We need the swinging half of a folding arm joint, 800 a year, for a drone used in dust and dew. Take the joint's centre as datum, x outward along the arm, y anticlockwise from above, z up.

It works in a fork with a 25 mm high gap, a back wall at x = -5.05 and cheeks that end at x = 8, its flight stop. The upright hinge pin is 4 mm, at (0, 15); travel is 90°. A fixed 4 mm pin at (3, -14) must enter as the arm opens.

A 10.9 mm latch button slides along y at x = 1.5, in from the -y side. Pressed, its inner end reaches y = 0, where its spring also seats. An upright 2.5 mm pin at y = -7.2 keys it.

The outer arm is a 30 mm carbon tube from x = 11, with an upright M3 bolt at x = 32. An 8.6 mm loom with a 16 by 8.2 mm plug passes at y = 5.5 and bends round the hinge when folded. Thrust gives 31 N m of upward bending.

Hinge, wires and latch have to share a piece that fits between the cheeks. I make it 24.9 mm high, which leaves 0.1 mm of play, and mill it from 7075-T6 in one piece with the tube socket. The socket's inner face at x = 8 is the shoulder that meets the cheeks.

Round the hinge pin is a knuckle of 5 mm radius, which leaves 3 mm of wall and clears the fork's back wall by 0.05 mm. It is also the drum for the folded loom. The 9 by 19 mm window next to it passes the plug, and its edges at the tube's end are rounded to 2 mm.

The button runs in an 11 mm blind bore with a 0.5 mm lead-in and a floor at y = 0 for the spring. Only about 1 mm of metal is left between this bore and the edge that faces the fork's back wall, and between its floor and the window. The first wall thins to 0.5 mm at the lead-in, and the second to 0.6 mm where the window's edge toward the fork is rounded. A 5 mm slot, open toward the fork, lets the fixed pin in.

The tube has a 39 mm deep, slit socket with a pinch lug and a reamed cross hole. Anodising separates aluminium from carbon.

CAD program (build123d, mm):

```python
"""Fold tongue. Its knuckle is a drum, round which the loom bends when the arm is folded."""

from build123d import *

M3_CLEAR = 3.4
CORNER = 1.7  # inside corners left by a 1/8 inch cutter
LEAD_IN = 0.5
TUBE_BORE = 30.1
CROSS_HOLE = 3.03  # reamed through socket and tube for a fitted M3 bolt: an arm's four set its motor upright within half a degree
SOCKET_D, SOCKET_BAND_D = 34, 35
LUG_OUT, LUG_LONG, LUG_HEAD, LUG_THREAD = 25, 8, 4, 6  # pinch lug: reach, length, and thickness each side of the slit
PINCH_AT = 21
SLIT_SAW = 40
SLIT_ROOT = 13.5
SOCKET_SLIT = 1.5
FOLD_SLIT_RUN = 25
BLOCK_L = 16
BLOCK_W = 40
BLOCK_H = 34
TONGUE_MOUTH = 50
SOCKET_DEPTH = 39
TONGUE_BOLT_AT = 32
FORK_GAP, FOLD_PLAY = 25, 0.1
HINGE_Y = 15
HINGE_RUN = 4.03
KNUCKLE_R = 5
STRIKER_X = 3
STRIKER_Y = -14
STRIKER_SLOT = 5
WINDOW_W, WINDOW_H, WINDOW_CORNER, WINDOW_EDGE = 9, 19, 2.2, 2  # way for the loom, which passes an XT60 plug
WINDOW_Y = HINGE_Y - KNUCKLE_R - WINDOW_W / 2
DRUM_GROOVE = 4  # floor of the groove that rounds the knuckle's inner side
BUTTON_X = 1.5
BUTTON_BORE = 11
BUTTON_FLOOR = 0
KEY_HOLE = 2.53
KEY_Y = -7.2
UP = (Align.CENTER, Align.CENTER, Align.MIN)
X, Y, Z = Vector(1, 0, 0), Vector(0, 1, 0), Vector(0, 0, 1)


def aim(at, way):
    """A place whose z axis points along way."""
    return Plane(origin=at, z_dir=way).location


def drill(at, way, d, depth, point=False):
    """A hole in the piece that is being built; a blind one ends in the drill's point."""
    with Locations(aim(at, way)):
        Cylinder(d / 2, depth, align=UP, mode=Mode.SUBTRACT)
        if point:
            with Locations((0, 0, depth)):
                Cone(d / 2, 0, 0.18 * d, align=UP, mode=Mode.SUBTRACT)


TONGUE_SOCKET = (Plane((TONGUE_MOUTH, 0, 0), x_dir=Y, z_dir=-X), -1)


def socket_end(plane, head):
    with BuildSketch(plane) as end:
        Circle(SOCKET_BAND_D / 2)
        with Locations((LUG_OUT, head * (LUG_HEAD - LUG_THREAD) / 2)):
            Rectangle(LUG_OUT / 2, LUG_HEAD + LUG_THREAD, align=(Align.MAX, Align.CENTER))
        fillet([v for v in end.vertices() if v.X > 0], CORNER)
    return end.sketch


def tube_socket(plane, head, length):
    """A round socket with a band and a pinch lug at its mouth, not yet bored."""
    with BuildPart() as socket:
        extrude(socket_end(plane, head), amount=LUG_LONG)
        with Locations(plane):
            Cylinder(SOCKET_D / 2, length, align=UP)
    return socket.part


def pinch_screw_seat(plane, head):
    return plane.from_local_coords((PINCH_AT, head * LUG_HEAD, LUG_LONG / 2)), plane.y_dir * head


def socket_hollow(plane, head, depth, slit_run):
    """What is cut from a socket: the bore with its lead-in, the slit, and the pinch screw's holes."""
    seat, out = pinch_screw_seat(plane, head)
    with BuildPart() as hollow:
        with Locations(plane):
            Cylinder(TUBE_BORE / 2, depth, align=UP)
            Cone(TUBE_BORE / 2 + LEAD_IN, TUBE_BORE / 2, LEAD_IN, align=UP)
        with BuildSketch(plane * Location(Plane.XZ)), Locations((SLIT_ROOT + SLIT_SAW / 2, 0)):
            SlotCenterToCenter(2 * slit_run, SLIT_SAW, rotation=90)
        extrude(amount=SOCKET_SLIT / 2, both=True)
        with Locations(aim(seat, -out)):
            Cylinder(M3_CLEAR / 2, LUG_HEAD, align=UP)
            Cylinder(3 / 2, LUG_HEAD + LUG_THREAD, align=UP)
    return hollow.part


def wire_window():
    with BuildSketch(Plane.YZ) as window, Locations((WINDOW_Y, 0)):
        RectangleRounded(WINDOW_W, WINDOW_H, WINDOW_CORNER)
    return window.sketch


def window_hollow(start, end):
    """What is cut for the loom between two faces: the window, with both its edges rounded."""
    with BuildPart() as frame:
        with Locations((start, WINDOW_Y, 0)):
            Box(end - start, WINDOW_W + 3 * WINDOW_EDGE, WINDOW_H + 3 * WINDOW_EDGE, align=(Align.MIN, Align.CENTER, Align.CENTER))
        blank = frame.part
        extrude(wire_window(), amount=BLOCK_L, both=True, mode=Mode.SUBTRACT)
        fillet([edge for face in frame.faces().filter_by(Axis.X) for edge in face.inner_wires()[0].edges()], WINDOW_EDGE)
    return blank - frame.part


DRUM_LIP = HINGE_Y - 2 * KNUCKLE_R - DRUM_GROOVE  # where the groove's other flank ends

with BuildPart() as tongue:
    with BuildSketch() as plan:
        with Locations((-KNUCKLE_R, 0)):
            Rectangle(KNUCKLE_R + BLOCK_L / 2, BLOCK_W, align=(Align.MIN, Align.CENTER))
        with Locations((0, DRUM_LIP)):
            Rectangle(BLOCK_L, BLOCK_W, align=(Align.MAX, Align.MIN), mode=Mode.SUBTRACT)
        with Locations((0, HINGE_Y), (0, DRUM_LIP)):
            Circle(KNUCKLE_R)
        with Locations((STRIKER_X + STRIKER_SLOT / 2, STRIKER_Y)):
            Rectangle(BLOCK_L, STRIKER_SLOT, align=(Align.MAX, Align.CENTER), mode=Mode.SUBTRACT)
    extrude(amount=(FORK_GAP - FOLD_PLAY) / 2, both=True)
    add(tube_socket(*TONGUE_SOCKET, TONGUE_MOUTH - BLOCK_L / 2))
    add(socket_hollow(*TONGUE_SOCKET, SOCKET_DEPTH, FOLD_SLIT_RUN), mode=Mode.SUBTRACT)
    add(window_hollow(-KNUCKLE_R, TONGUE_MOUTH - SOCKET_DEPTH), mode=Mode.SUBTRACT)
    drill((BUTTON_X, BUTTON_FLOOR, 0), -Y, BUTTON_BORE, BLOCK_W)
    with Locations(aim((BUTTON_X, -BLOCK_W / 2, 0), Y)):  # leads the button's head into the bore
        Cone(BUTTON_BORE / 2 + LEAD_IN, BUTTON_BORE / 2, LEAD_IN, align=UP, mode=Mode.SUBTRACT)
    drill((BUTTON_X, KEY_Y, 0), Z, KEY_HOLE, BLOCK_H)
    for x, y, d in ((0, HINGE_Y, HINGE_RUN), (TONGUE_BOLT_AT, 0, CROSS_HOLE)):
        drill((x, y, -BLOCK_H), Z, d, 2 * BLOCK_H)

result = tongue.part
```
